Under a mower's deck, an opening gives access to the alternator belt, and this cover keeps clippings and stones out of it. From the blade's axis, the opening is 180 mm wide and runs from 76 mm ahead to an arc of 275 mm radius behind; six M6 threads in the deck lie at ±100 mm across, and at −70, 85 and 240 mm rearward. A 42 mm boss turns at 2,800 rpm through the middle. A curved baffle stands behind at a radius of 283 mm, and a pulley's screw head ends 3 mm above the deck's underside. The cover comes off only for a belt change. Yearly need is 1,000.

With a screw head only 3 mm above it, the cover has to stay flat against the deck's underside. A flat 2 mm S235 sheet, laser-cut and powder coated, does that without any bend, and six bolts along its sides hold it against stones.

It is 220 mm wide, so it laps 20 mm over each side of the opening and has room for the bolt holes. In front it laps 10 mm. At the rear it follows an arc of 280 mm radius: 5 mm of lap, and 3 mm short of the baffle.

The central hole is 48 mm, which leaves 3 mm round the turning boss. That is close enough to keep most clippings out. The bolt holes are 6.6 mm, and the corners have a 10 mm radius.

CAD program (FreeCAD, mm):

```python
"""Belt hatch. Under the deck; with blade, boss and hatch off, the belt is changed. Origin: on its top face, on the blade's axis"""

import FreeCAD as App
import Part
from FreeCAD import Vector

SIDES = (1, -1)  # left, right
CLEAR = {3: 3.4, 4: 4.5, 5: 5.5, 6: 6.6, 8: 9, 10: 11, 12: 13}  # clearance holes
BAFFLE_R = 283
HATCH_HALF = 90
HATCH_FRONT = -76
HATCH_LAP = 20
HATCH_T = 2
HATCH_BOLTS = [(s * (HATCH_HALF + HATCH_LAP / 2), y) for s in SIDES for y in (-70, 85, 240)]
BOSS_D = 42


def hatch_plate(half, front, r):
    base = Vector(0, 0, -HATCH_T)
    plate = Part.makeBox(2 * half, r - front + 10, HATCH_T, Vector(-half, front, -HATCH_T))
    plate = plate.common(Part.makeCylinder(r, HATCH_T, base))
    corners = [e for e in plate.Edges if e.BoundBox.ZLength > HATCH_T / 2 and abs(e.CenterOfMass.x) > half - 1]
    return plate.makeFillet(10, corners)


hatch = hatch_plate(HATCH_HALF + HATCH_LAP, HATCH_FRONT - HATCH_LAP / 2, BAFFLE_R - 3)
holes = [Part.makeCylinder(BOSS_D / 2 + 3, HATCH_T + 2, Vector(0, 0, -HATCH_T - 1))]
for x, y in HATCH_BOLTS:
    holes.append(Part.makeCylinder(CLEAR[6] / 2, HATCH_T + 2, Vector(x, y, -HATCH_T - 1)))
hatch = hatch.cut(holes)

result = hatch
Part.show(result)
```
